This is the top cover of a four-rotor camera aircraft, 20,000 a year. Datum: the body's centre in the seam with the lower shell.

In the seam the lower shell is a 136 mm circle with four diagonal arms, 24.8 wide at their necks, ending in pads of 20 radius round motor axes at 190.9. Its tongue stands 1 high, 0.8 inside the outline. Its screw posts end 3 below the seam: four at (±56, ±17) and, along each arm, at 102 (14.4 to either side) and 170.5. The 2.2 mm screws enter by 7.7. In each arm lies a speed controller, a 1.2 mm board whose outer end forks round the boss at 170.5 and rests on the post there; the cover must hold that end down, at 1.8 below the seam.

Two nose lamps at x = ±21.5 need half of an 18 mm groove, 2.8 long, centred 75.2 ahead. Round each, the lower shell has half a hood, 21 wide in the seam, that ends 78 ahead. Motor bells are 27.8 across and turn. Beyond 76 mm from the centre, stay below 19 high, under the blades. A 40 x 32 GPS board hangs inside on screws at x = ±16.5, above a 62 mm shield foil. Each motor lifts with 7 N. Use is outdoors, in dry air.

The cover closes the arms into boxes, so it needs stiffness at low mass more than strength. I mould it in ABS with a 1.5 mm wall, parted in the seam, with flanks that lean 2 degrees for draft.

Inside the rim a step 1.2 high leaves 0.2 mm round the lower shell's tongue. The screw bosses reach 3 mm below the seam to meet the posts, and their pilot holes are at least 1 mm deeper than the screws go. The motor openings are about 30 mm across, which leaves 1.1 mm round the turning bells.

The dome rises to 33 mm at the centre, outside the blades' reach, and makes room for the GPS board on two bosses. A thin ring under the dome carries the foil at 17.5 mm, below the board. Four slots on each flank of an arm let warm air out. A ring with an arrowhead, sunk 0.5 mm into each arm, shows which way that rotor turns.

The model, in build123d:

```python
"""Upper shell."""

import functools
import math
from build123d import *

MOTOR_PITCH = 270
ARM = MOTOR_PITCH / math.sqrt(2)
ARM_ANGLES = (225, 315, 45, 135)  # front right, front left, rear left, rear right
ROTOR_HANDS = (1, -1, 1, -1)  # 1 turns anticlockwise, seen from above
WALL = 1.5
DRAFT = 1
RIB = 0.9
BODY_R = 68
SHOULDER_R, SHOULDER_H, DOME_H = 46, 19.5, 33
BOWL_FLAT_R, BOWL_DEPTH = 34, 19
PAD_R = 20
NECK_HALF, NECK_R, ARM_TAPER = 12.4, 30, 6
ARM_STATIONS = (30, 44, 57, 69, 80, 89, 96, 102, 108, 115, 124, 134, 143, 152, 159, 165, 170, 174.5, 178.5, 182, 185, 188, ARM)
ARM_TOP = ((30, 22.5, 0.45, 0.4), (64, 19.5, 0.45, 0.4), (100, 16.5, 0.48, 0.42), (135, 13.3, 0.52, 0.48), (160, 10.4, 0.58, 0.56), (184, 7.6, 0.72, 0.8), (ARM, 7.6, 0.72, 0.8))
ARM_BELLY = ((30, 18, 0.7, 0.7), (64, 20.7, 0.84, 0.88), (94, 20.7, 0.86, 0.92), (110, 17.2, 0.69, 0.7), (135, 14.7, 0.68, 0.68), (160, 13, 0.7, 0.7), (184, 12.5, 0.68, 0.8), (ARM, 12.5, 0.68, 0.8))
SEAM_LEAN = 2
TONGUE_H = 1
TONGUE_OUT = 0.8
TONGUE_PLAY = 0.2
MOTOR_HOLE_D = 29.8
VENT_W, VENT_PITCH, VENT_COUNT = 1.6, 5.3, 4
TOP_VENT_FROM, TOP_VENT_TO = (83.5, 6.5), (79.5, 16.2)
ARROW_X, ARROW_D, ARROW_W, ARROW_DEPTH = 167, 7, 1.1, 0.5  # the ring on each arm
TAP_SHORT = 6.5
TAP_LONG = 9.5
PILOT_D = 1.75
BOSS_D = 4.6
WELL_FLOOR = 1.8
JOINT_Z = -3  # where the two shells' bosses meet
ARM_END_SCREW_X = 170.5
ARM_SCREWS = ((102, -14.4), (102, 14.4), (ARM_END_SCREW_X, 0))  # a driver passes the leg on either side
BODY_SCREWS = [(sx * 56, sy * 17) for sx in (-1, 1) for sy in (-1, 1)]
LAMP_X, LAMP_R, LAMP_FRONT_Y, LAMP_ROOT_Y = 21.5, 10.5, -78, -46
LAMP_LIP_R, LAMP_LIP, LAMP_GROOVE = 8.1, 1.4, 2.8
BELLY_Z = -42
BAY_HALF, BAY_FRONT_Y, BAY_REAR_Y = (26.5, 29.5), (-61.5, -65.5), (61, 62.5)  # at the belly, at the seam
BAY_FRONT_R, BAY_REAR_R = 2, 9
LEG_X = 80
LEG_SEAT_Z = -21.5
LEG_SEAT, LEG_SEAT_R, LEG_SEAT_H, LEG_SEAT_LEAN = (28, 33), 6, 6, 12
ESC_T = 1.2
GPS_T = 1.2
GPS_Z = 21.5
GPS_SCREW_X = 16.5
FOIL_D = 62
FOIL_Z = 17.5
LOW = (Align.CENTER, Align.CENTER, Align.MIN)
ARMS = [Rot(0, 0, angle) for angle in ARM_ANGLES]


def tan(degrees):
    return math.tan(math.radians(degrees))


def in_arms(*shapes):
    """The shapes of one arm, turned into all four."""
    return [shape.rotate(Axis.Z, angle, transform=True) for angle in ARM_ANGLES for shape in shapes]


def faired(rows, x):
    """The values at x on smooth curves that pass through the rows and never overshoot them."""
    k = max(i for i in range(len(rows) - 1) if i == 0 or rows[i][0] <= x)
    step = rows[k + 1][0] - rows[k][0]
    t, values = (x - rows[k][0]) / step, []
    for c in range(1, len(rows[0])):
        rates = [(b[c] - a[c]) / (b[0] - a[0]) for a, b in zip(rows, rows[1:])]
        slopes = [rates[0], *(2 * p * q / (p + q) if p * q > 0 else 0 for p, q in zip(rates, rates[1:])), rates[-1]]
        values.append((1 + 2 * t) * (1 - t) ** 2 * rows[k][c] + t * t * (3 - 2 * t) * rows[k + 1][c] + step * t * (1 - t) * ((1 - t) * slopes[k] - t * slopes[k + 1]))
    return values


def post(d, start, end, lean=DRAFT):
    """A drafted post or core pin on the z axis, d across at its free end, wider at its start."""
    wide = d / 2 + abs(end - start) * tan(lean)
    with BuildPart() as pin:
        with BuildSketch(Plane.XZ):
            Polygon((0, start), (wide, start), (d / 2, end), (0, end), align=None)
        revolve(axis=Axis.Z)
    return pin.part


def boss(root, face, pilot):
    """A screw boss from its root to its face, with a blind pilot hole."""
    with BuildPart() as screw_boss:
        add(post(BOSS_D, root, face))
        add(post(PILOT_D - 0.1, face, face + math.copysign(pilot, root - face), 0.5), mode=Mode.SUBTRACT)
    return screw_boss.part


def rib(a, b, root, edge, thick=RIB):
    """A drafted rib from a to b in plan, from the height of its root to that of its free edge."""
    a, b, grown = Vector(a), Vector(b), 2 * abs(edge - root) * tan(0.6)
    with BuildPart() as web:
        with BuildSketch():
            Rectangle((b - a).length + grown, thick + grown)
        extrude(amount=abs(edge - root), taper=0.6)
    return Pos((a + b) / 2 + Vector(0, 0, root)) * Rot(0, 0, math.degrees(math.atan2((b - a).Y, (b - a).X))) * Rot(180 * (edge < root), 0, 0) * web.part


def vent(a, b, side):
    """The steel blade that forms a vent slot from a to b in plan; it comes from the outside."""
    with BuildPart() as blade:
        for z, width in ((side * 1.5, VENT_W - 0.2), (side * 22, VENT_W + 0.25)):
            with BuildSketch(Plane.XY.offset(z)):
                SlotCenterPoint(((a[0] + b[0]) / 2, (a[1] + b[1]) / 2), b, width)
        loft(ruled=True)
    return blade.part


NECK_X = ARM - math.sqrt((PAD_R + NECK_R) ** 2 - (NECK_HALF + NECK_R) ** 2)


def arm_half_width(x, inset):
    """In plan an arm tapers straight, runs through a hollow neck and flares into the round motor pad."""
    r = NECK_R + inset
    if x < NECK_X - r * math.sin(math.radians(ARM_TAPER)):
        return NECK_HALF + NECK_R - r / math.cos(math.radians(ARM_TAPER)) + (NECK_X - x) * tan(ARM_TAPER)
    if x < ARM - (ARM - NECK_X) * (PAD_R - inset) / (PAD_R + NECK_R):
        return NECK_HALF + NECK_R - math.sqrt(r ** 2 - (x - NECK_X) ** 2)
    return math.sqrt((PAD_R - inset) ** 2 - (x - ARM) ** 2)


def arm_flank(x, side, inset):
    """Control points of an arm's section, from the seam to the crest."""
    high, flank, crest = faired(ARM_TOP if side > 0 else ARM_BELLY, x)
    w, h = arm_half_width(x, inset), high - inset
    return [(w, 0), (w - flank * h * tan(SEAM_LEAN), side * flank * h), (crest * w, side * h), (0, side * h)]


def hood_profile(inset):
    """Radius and y along a lamp hood: the outside, or the room with its groove for the lamp."""
    if inset < WALL:
        return [(LAMP_R - inset, LAMP_ROOT_Y), (LAMP_R - inset, LAMP_FRONT_Y + 0.9 + inset), (LAMP_R - 0.7 - inset, LAMP_FRONT_Y + 0.2 + inset), (LAMP_LIP_R - 1, LAMP_FRONT_Y - 0.1 + inset)]
    r, front = LAMP_R - WALL, LAMP_FRONT_Y + LAMP_LIP
    back = front + LAMP_GROOVE
    return [(r, LAMP_ROOT_Y + 2), (r, back + 1.5), (LAMP_LIP_R, back + 1.2), (LAMP_LIP_R, back + 0.1), (r, back), (r, front), (LAMP_LIP_R, front - 0.1), (LAMP_LIP_R, LAMP_FRONT_Y - 2)]


@functools.cache
def arm_body(side, inset):
    with BuildPart() as arm:
        for x in ARM_STATIONS:
            flank = arm_flank(x, side, inset)
            with BuildSketch(Plane.YZ.offset(x)):
                with BuildLine():
                    Bezier(*flank)
                    Bezier(*[(-y, z) for y, z in flank[::-1]])
                    Line((-flank[0][0], 0), flank[0])
                make_face()
        loft()
        with BuildSketch(Plane.YZ.offset(ARM)):
            with BuildLine():
                Bezier(*flank)
                Polyline(flank[-1], (0, 0), flank[0])
            make_face()
        revolve(axis=Axis((ARM, 0, 0), (0, 0, -1)), revolution_arc=180)
        if side < 0 and inset == 0:
            add(leg_seat())
    return arm.part


def leg_seat():
    """The flat pad under an arm's root that the leg's flange bears on."""
    with BuildPart() as seat:
        with BuildSketch():
            RectangleRounded(*LEG_SEAT, LEG_SEAT_R)
        extrude(amount=LEG_SEAT_H, taper=LEG_SEAT_LEAN)
    return Pos(LEG_X - 1, 0, LEG_SEAT_Z + LEG_SEAT_H) * Rot(180, 0, 0) * seat.part


def bay_body(inset):
    with BuildPart() as bay:
        for z in (BELLY_Z + inset, 0):
            half, front, rear = (a + (b - a) * (1 - z / BELLY_Z) for a, b in (BAY_HALF, BAY_FRONT_Y, BAY_REAR_Y))
            with BuildSketch(Plane.XY.offset(z)):
                with Locations((0, (front + rear) / 2)):
                    Rectangle(2 * (half - inset), rear - front - 2 * inset)
        loft(ruled=True)
        for end, radius in ((-1, BAY_REAR_R), (0, BAY_FRONT_R)):
            fillet(bay.edges().filter_by(lambda edge: edge.bounding_box().size.Z > 30).group_by(Axis.Y)[end], radius - inset)
    return bay.part


@functools.cache
def centre_body(side, inset):
    """The round body with the lamp hoods: shoulder and dome above the seam, bowl and battery bay below it."""
    r = BODY_R - inset
    with BuildPart() as body:
        with BuildSketch(Plane.XZ):
            with BuildLine():
                if side > 0:
                    crease, top = (SHOULDER_R - 0.4 * inset, SHOULDER_H - inset), DOME_H - inset
                    Bezier((r, 0), (r - 9 * tan(SEAM_LEAN), 9 - 0.4 * inset), (58 - 0.7 * inset, 16 - 0.8 * inset), crease)
                    TangentArc((0, top), crease, tangent=(1, 0))
                    Polyline((0, top), (0, 0), (r, 0))
                else:
                    floor = inset - BOWL_DEPTH
                    Bezier((r, 0), (r - 10 * tan(SEAM_LEAN), -10 + 0.5 * inset), (54 - 0.5 * inset, floor), (BOWL_FLAT_R, floor))
                    Polyline((BOWL_FLAT_R, floor), (0, floor), (0, 0), (r, 0))
            make_face()
        revolve(axis=Axis.Z)
        if side < 0:
            add(bay_body(inset))
        hood = hood_profile(inset)
        for x in (-LAMP_X, LAMP_X):
            with BuildSketch():
                Polygon(*[(x + radius, y) for radius, y in [(0, hood[-1][1]), *hood[::-1], (0, hood[0][1])]], align=None)
            revolve(axis=Axis((x, 0, 0), (0, -side, 0)), revolution_arc=180)
    return body.part


@functools.cache
def skin(side, inset=0):
    """All that lies above (1) or below (-1) the seam, less inset all round."""
    with BuildPart() as whole:
        add(centre_body(side, inset))
        add(in_arms(arm_body(side, inset)))
    return whole.part


def seam_outline(inset):
    """The shells' outline in the seam, less inset."""
    straight = NECK_X - (NECK_R + inset) * math.sin(math.radians(ARM_TAPER))
    flare = ARM - (ARM - NECK_X) * (PAD_R - inset) / (PAD_R + NECK_R)
    root, neck, pad = [(x, arm_half_width(x, inset)) for x in (ARM_STATIONS[0], straight, flare)]
    with BuildSketch() as arm:
        with BuildLine():
            Polyline((root[0], 0), root, neck)
            RadiusArc(neck, pad, -NECK_R - inset)
            RadiusArc(pad, (ARM + PAD_R - inset, 0), PAD_R - inset)
            mirror(about=Plane.XZ)
        make_face()
    with BuildSketch() as plan:
        Circle(BODY_R - inset)
        add([place * arm.sketch for place in ARMS])
        with Locations((-LAMP_X, LAMP_ROOT_Y), (LAMP_X, LAMP_ROOT_Y)):
            Rectangle(2 * (LAMP_R - inset), LAMP_ROOT_Y - LAMP_FRONT_Y - LAMP_LIP - LAMP_GROOVE - 1 - inset, align=(Align.CENTER, Align.MAX))
    return plan.sketch


def upper_arm_openings():
    blades = [vent(*[(x + k * VENT_PITCH, way * y) for x, y in (TOP_VENT_FROM, TOP_VENT_TO)], 1) for k in range(VENT_COUNT) for way in (-1, 1)]
    return [*blades, Pos(ARM, 0) * post(MOTOR_HOLE_D, 12, 1.5, 2)]


def turning_arrow(hand):
    """The ring that is sunk into an arm's crest."""
    crest, r = faired(ARM_TOP, ARROW_X)[0], (ARROW_D - ARROW_W) / 2
    slope = faired(ARM_TOP, ARROW_X - 1)[0] - crest
    with BuildPart() as mark:
        with BuildSketch(Plane((ARROW_X, 0, crest - ARROW_DEPTH), x_dir=(1, 0, -slope), z_dir=(slope, 0, 1))):
            Circle(ARROW_D / 2)
            Circle(ARROW_D / 2 - ARROW_W, mode=Mode.SUBTRACT)
            Polygon((0, 0), (ARROW_D, 0), (ARROW_D / 3, hand * ARROW_D), align=None, mode=Mode.SUBTRACT)
            Polygon((r - 1.2, 0), (r + 1.2, 0), (r - 0.5, hand * 2), align=None)
        extrude(amount=2, dir=(0, 0, 1))
    return mark.part


@functools.cache
def beyond_wall():
    """What lies outside the middle of the dome's wall; it trims the bosses under the dome."""
    with BuildPart() as outside:
        Cylinder(BODY_R - 3, DOME_H + 5, align=LOW)
        add(centre_body(1, WALL / 2), mode=Mode.SUBTRACT)
    return outside.part


@functools.cache
def beyond_arm_wall():
    """What lies outside an upper arm's wall, all but its innermost layer."""
    with BuildPart() as outside:
        with Locations((BODY_R, 0)):
            Box(ARM - BODY_R - 5, 2 * BODY_R, DOME_H, align=(Align.MIN, Align.CENTER, Align.MIN))
        add(arm_body(1, WALL - 0.4), mode=Mode.SUBTRACT)
    return outside.part


reach = TAP_LONG - WELL_FLOOR + 1
with BuildPart() as shell:
    add(skin(1))
    add(skin(1, WALL), mode=Mode.SUBTRACT)
    extrude(seam_outline(TONGUE_OUT - TONGUE_PLAY), TONGUE_H + TONGUE_PLAY, dir=(0, 0, 1), mode=Mode.SUBTRACT)
    # bosses for the shell screws
    arm_bosses = [(Pos(x, y) * boss(18, JOINT_Z, reach)) - beyond_arm_wall() for x, y in ARM_SCREWS]
    # a rib on the outer boss holds the speed controller's end down
    holder = rib((ARM_END_SCREW_X - 3.9, 0), (ARM_END_SCREW_X - 1.6, 0), 12, JOINT_Z + ESC_T) - beyond_arm_wall()
    add(in_arms(*arm_bosses, holder))
    add([(Pos(x, y) * boss(18, JOINT_Z, reach + 4.5)) - beyond_wall() for x, y in BODY_SCREWS])
    # bosses for the GPS module and the ring that carries its shield
    add([(Pos(x, 0) * boss(DOME_H, GPS_Z + GPS_T, TAP_SHORT - GPS_T + 1)) - beyond_wall() for x in (-GPS_SCREW_X, GPS_SCREW_X)])
    with BuildSketch(Plane.XZ):
        outer, inner, dome_r = FOIL_D / 2, FOIL_D / 2 - RIB, (SHOULDER_R ** 2 / (DOME_H - SHOULDER_H) + DOME_H - SHOULDER_H) / 2
        in_wall = lambda r: (r, DOME_H - WALL / 2 - dome_r + math.sqrt(dome_r ** 2 - r ** 2))
        Polygon((inner, FOIL_Z), (outer, FOIL_Z), in_wall(outer + 0.12), in_wall(inner - 0.12), align=None)
    revolve(axis=Axis.Z)
    add(in_arms(*upper_arm_openings()), mode=Mode.SUBTRACT)
    add([turn * turning_arrow(hand) for turn, hand in zip(ARMS, ROTOR_HANDS)], mode=Mode.SUBTRACT)

result = shell.part
```
